Left and right on a robot's front, a cyan light shows people that it is running. Each lens lies in a groove in the shell, 2 mm deep, 11.6 mm high at its floor and bevelled at its mouth, on a face of 209 mm radius; the groove spans 53 degrees, and its ends flare outward at 52.5 degrees to the direction in which its middle faces. Behind it a 7.6 mm high slot takes an LED tape, 5 mm wide, 160 long round the curve and 1.4 thick, which is stuck to the lens. The lens is bonded to the groove's floor with 0.12 mm of adhesive and gets wiped with disinfectant. At two per robot, 2,400 are needed each year.

The tape's separate LEDs should read as one line, so the lens is moulded in a diffusing cyan polycarbonate. It is 1.88 mm thick: with the adhesive that fills the 2 mm groove, and the face lies flush with the shell for wiping.

At 11.3 mm high it has 0.15 mm of play above and below at the groove's floor, and more toward the face. That still leaves a land of about 1.8 mm along each edge of the 7.6 mm slot for the adhesive. The length follows the groove with about 0.3 mm off each end.

Both ends slope as the groove's do, so the lens is longer in front than behind and seats from outside. They are the same at both ends, which makes the piece symmetrical: one mould cavity serves left and right, and nobody can fit it the wrong way round. The back is a smooth curve for the tape to stick to.

CAD program (OpenSCAD, mm):

```openscad
// Light strip.

$fn = 720;

BODY_R = 210;
SHELL_TAPER = 1;
SHELL_Z = 42;
CREASE_Z = 221;
BASE_TOP = 242;
REBATE = 2;
BOND = 0.12;
PANE_BACK = REBATE - BOND;
LIGHT_Z = 203;
LIGHT_H = 12;
LIGHT_ANGLE = 49.5;
LIGHT_SPAN = 53;

function shell_radius(z) = BODY_R - SHELL_TAPER * (z - SHELL_Z) / (CREASE_Z - SHELL_Z);

// The section (r, z) turned about z, over an arc that is centred on the front.
module spun(arc) {
    rotate([0, 0, -90 - arc / 2])
        rotate_extrude(angle = arc)
            children();
}

// The section of the shell's outer layer from z0 to z1, so thick square to its face.
module shell_layer(z0, z1, thickness) {
    across = thickness / cos(atan(SHELL_TAPER / (CREASE_Z - SHELL_Z)));
    polygon([
        [shell_radius(z0) - across, z0],
        [shell_radius(z0), z0],
        [shell_radius(z1), z1],
        [shell_radius(z1) - across, z1]
    ]);
}

// A light strip's room, centred on the front; its ends lean so that the mould draws.
module light_ends(inset) {
    half = LIGHT_SPAN / 2;
    slant = LIGHT_ANGLE + 3;
    radius = shell_radius(LIGHT_Z);
    x = radius * sin(half) - inset;
    y = -radius * cos(half);
    right = [
        [x - 30 * sin(slant), y + 30 * cos(slant)],
        [x + 9 * sin(slant), y - 9 * cos(slant)],
        [x, -BODY_R - 9]
    ];
    linear_extrude(BASE_TOP)
        polygon(concat(right, [for (k = [2:-1:0]) [-right[k][0], right[k][1]]]));
}

module light_strip() {
    height = LIGHT_H - 0.7;
    intersection() {
        spun(90)
            shell_layer(LIGHT_Z - height / 2, LIGHT_Z + height / 2, PANE_BACK);
        light_ends(0.5);
    }
}

light_strip();
```
